To steer a snow blower, each wheel's planetary gear has an outer member that is either held, so the wheel drives, or let go, so it runs free. Inside it run three planets of 24 teeth, module 1.5 and 10 mm wide, on a 36 mm radius. It turns on the carrier's 95.6 mm seat, which is 4 mm long and ends at a 106 mm flange, and the planets' faces bound it on the other side. A 4 mm thick pawl catches it from outside with up to 690 N, along a tangent 64 mm from the centre, and must catch again within a fraction of a turn. Freed, it spins at up to 370 rpm. Keep within a 67 mm radius, as the tab for the pawl's spring stands 67.7 mm from the centre; it runs in a closed, greased frame, and 20,000 are needed yearly.

Planets of 24 teeth on a 36 mm radius call for 72 internal teeth. They are cut 10.1 mm deep, and behind them a 3.9 mm lip with a 96 mm bore runs on the carrier's seat. The lip lies between planets and flange, so the ring needs no other bearing or clip.

Outside, eight notches between radii of 62.5 and 66 mm catch the pawl within an eighth of a turn. The pawl's nose is 8 mm wide, and its two faces, one for forward and one for reverse, lie 4 mm to either side of the radius that is square to its arm. Radial flanks would meet them 3.6° askew, and the nose would bear on its edge alone. The full load would then push the pawl outward, with about 690 × 3.8 ≈ 2,600 Nmm forward and 690 × 1.8 ≈ 1,200 Nmm in reverse, and only friction and its spring would hold it in. So the flanks are undercut by 3.6°: the notches widen toward their floor, by 0.2 mm a side, and each flank lies flat on the nose and pushes straight along the pawl's arm. With the corners rounded, about 2.4 mm of the flank bears: 690/(4 × 2.4) ≈ 72 MPa. Between notch and tooth root there remain 6.6 mm of metal.

All of this can be pressed along one axis on two levels, so sintered steel suits 20,000 a year. The ring is hardened against the pawl's knocks.

CAD program (FreeCAD, mm):

```python
"""Ring gear. Held by the pawl, it makes the carrier drive; let go, it spins and frees that wheel."""

import FreeCAD as App
import Part
from FreeCAD import Vector
from math import acos, atan2, cos, degrees, pi, radians, sin, tan

PLANET_MODULE = 1.5
SUN_TEETH = 24
PLANET_TEETH = 24
PLANET_W = 10
RING_GEAR_TEETH = SUN_TEETH + 2 * PLANET_TEETH
RING_GEAR_R, RING_LIP, NOTCH_R, NOTCHES, NOTCH_ANGLE = 66, (48, 4), 62.5, 8, 24
PAWL_NOSE = 8  # its width; each flank runs half of this beside the centre, and so lies flat on the nose
UNDERCUT = degrees(acos(PAWL_NOSE / 2 / RING_GEAR_R) - acos(PAWL_NOSE / 2 / NOTCH_R))  # a notch's gain at its floor, each side
SIDES = (-1, 1)


def around(r, angle):
    return Vector(r * cos(radians(angle)), r * sin(radians(angle)), 0)


def face(outline):
    return Part.Face(Part.Wire([curve.toShape() for curve in outline]))


def teeth(module, count, helix=0, backlash=0.2, addendum=1, dedendum=1.25):
    """An involute gear's outline, with a tooth on the x axis."""
    pitch = module * count / 2 / cos(radians(helix))
    pressure = atan2(tan(radians(20)), cos(radians(helix)))
    base, root, tip = pitch * cos(pressure), pitch - dedendum * module, pitch + addendum * module

    def half(r):
        a = acos(min(base / r, 1))
        angle = pi / 2 / count - backlash / 2 / pitch + tan(pressure) - pressure - tan(a) + a
        return degrees(angle) * max(base / r, 1)

    outline = []
    for k in range(count):
        turn = 360 * k / count
        rise, fall = [
            [around(r, turn + s * half(r)) for r in (root, (max(root, base) + tip) / 2, tip)]
            for s in SIDES
        ]
        outline += [
            Part.Arc(rise[0], rise[1], rise[2]),
            Part.LineSegment(rise[2], fall[2]),
            Part.Arc(fall[2], fall[1], fall[0]),
            Part.LineSegment(fall[0], around(root, turn + 360 / count - half(root))),
        ]
    return outline


section = []
for k in range(NOTCHES):
    notch = 360 * k / NOTCHES
    start, end = notch + NOTCH_ANGLE / 2, notch + 360 / NOTCHES - NOTCH_ANGLE / 2
    floor_start = around(NOTCH_R, notch - NOTCH_ANGLE / 2 - UNDERCUT)
    floor_end = around(NOTCH_R, start + UNDERCUT)
    rim_start, rim_end = around(RING_GEAR_R, start), around(RING_GEAR_R, end)
    section += [
        Part.Arc(floor_start, around(NOTCH_R, notch), floor_end),
        Part.LineSegment(floor_end, rim_start),
        Part.Arc(rim_start, around(RING_GEAR_R, (start + end) / 2), rim_end),
        Part.LineSegment(rim_end, around(NOTCH_R, end - UNDERCUT)),
    ]

ring = face(section).extrude(Vector(0, 0, PLANET_W + RING_LIP[1]))
ring = ring.makeFillet(0.4, [edge for edge in ring.Edges if edge.BoundBox.ZLength > 1])
ring = ring.cut(Part.makeCylinder(RING_LIP[0], PLANET_W + RING_LIP[1]))

gear = face(teeth(PLANET_MODULE, RING_GEAR_TEETH, 0, -0.2, 1.25, 0.9)).extrude(Vector(0, 0, PLANET_W + 0.1))
gear.rotate(Vector(0, 0, 0), Vector(0, 0, 1), 180 / RING_GEAR_TEETH)

result = ring.cut(gear)
Part.show(result)
```
